This part carries the current between two screw clamps in a terminal block. Measure from its centre and its underside.

- Current: 41 A continuous, 720 A for one second.
- At 12.1 mm each side of centre, a screw tip 2.7 mm across presses on the top with about 1,270 N, and 2,540 N in abuse.
- Around each of these points passes a steel sleeve 7.7 mm long and 4.7 mm wide inside. Its V floor starts 9.1 mm from the part's centre, and has a 1.5 mm flat bottom and flanks 40 degrees from vertical. It lifts copper wires of 0.8 to 4.3 mm against the underside and must close to under 0.3 mm.
- The plastic body has end walls 33.2 mm apart. Its slots, 2.2 mm high, lie 4.8 to 5.7 mm from centre; the part enters them edge first and is held between stops 4.6 mm apart.
- Between the slots there is room 8.7 mm long and 7.1 mm wide, where an M3 screw fastens a link from above.
- 2,000,000 a year.

Copper ETP strip, 2 mm thick, fits the slots and suits blanking at this volume. At 4.5 mm wide it leaves 0.1 mm a side in the sleeves, so no strand slips past, and 32.8 mm of length leaves 0.2 mm at each end wall.

A flat underside would jam on the V's flanks about 1.8 mm above its bottom and leave thin wires loose. I coin each end to a keel, 1.8 mm wide below with 40 degree flanks, which closes to 0.18 mm. Cross-grooves 0.2 mm deep bite through the wire's oxide. The least section is then 6.4 mm², or 112 A/mm² at 720 A.

An M3 hole in a 4.5 mm width would leave only 3 mm², so the middle widens to 6.7 mm and keeps 7.4 mm². Coined edges lead the bar into its slots. Tin plating keeps the contacts clean.

The part in build123d (millimetres):

```python
"""Current bar."""

from build123d import *

CORNER_R = 0.3
BAR_L = 32.8
BAR_T = 2
BAR_W = 4.5  # fills the sleeve, so that no strand gets by
KEEL_W, KEEL_X = 1.8, 7.5  # each end is coined to a keel that enters the sleeve's V
PAD_L, PAD_W, PAD_SLOPE = 7.2, 6.7, 0.6
JUMPER_THREAD = 3
COIN, SERRATION_W, SERRATION_X, SERRATION_PITCH, SERRATIONS = 0.2, 0.35, 7.2, 0.7, 12
LEAD_X, LEAD_L, LEAD_W = 5.5, 2.2, 0.5  # coined edges that lead the bar into its slots
V_ANGLE = 40
BAR = [(PAD_L / 2, PAD_W / 2), (PAD_L / 2 + PAD_SLOPE, BAR_W / 2), (BAR_L / 2, BAR_W / 2)]


def flipped(corners):
    """The same corners across the y axis."""
    return [(-x, *rest) for x, *rest in reversed(corners)]


def opposite(corners):
    """The same corners across the x axis."""
    return [(x, -y, *rest) for x, y, *rest in reversed(corners)]


def whole(half):
    return flipped(half) + half


def outline(corners, radius=CORNER_R):
    """A face with rounded corners."""
    with BuildSketch() as sketch:
        with BuildLine():
            FilletPolyline([c[:2] for c in corners], radius=[(*c, radius)[2] for c in corners], close=True)
        make_face()
    return sketch.face()


def coined():
    """Middle, length and width of the grooves that bite the wires, and of the lead-ins, all under the bar."""
    marks = [((LEAD_X, way * (BAR_W - LEAD_W) / 2), LEAD_L, LEAD_W) for way in (1, -1)]
    marks += [((SERRATION_X + n * SERRATION_PITCH, 0), SERRATION_W, BAR_W) for n in range(SERRATIONS)]
    return [((way * x, y), length, width) for (x, y), length, width in marks for way in (1, -1)]


with BuildPart() as bar:
    with BuildSketch():
        add(outline(whole(BAR) + opposite(whole(BAR))))
        Circle(JUMPER_THREAD / 2, mode=Mode.SUBTRACT)
    extrude(amount=BAR_T, dir=(0, 0, 1))
    with BuildSketch():
        for middle, length, width in coined():
            with Locations(middle):
                Rectangle(length, width + 0.1)
    extrude(amount=COIN, mode=Mode.SUBTRACT)
    # The keels' flanks
    with BuildSketch(), GridLocations(2 * KEEL_X + BAR_L / 2, KEEL_W + BAR_W, 2, 2):
        Rectangle(BAR_L / 2, BAR_W)
    extrude(amount=BAR_T, taper=V_ANGLE, mode=Mode.SUBTRACT)

result = bar.part
```
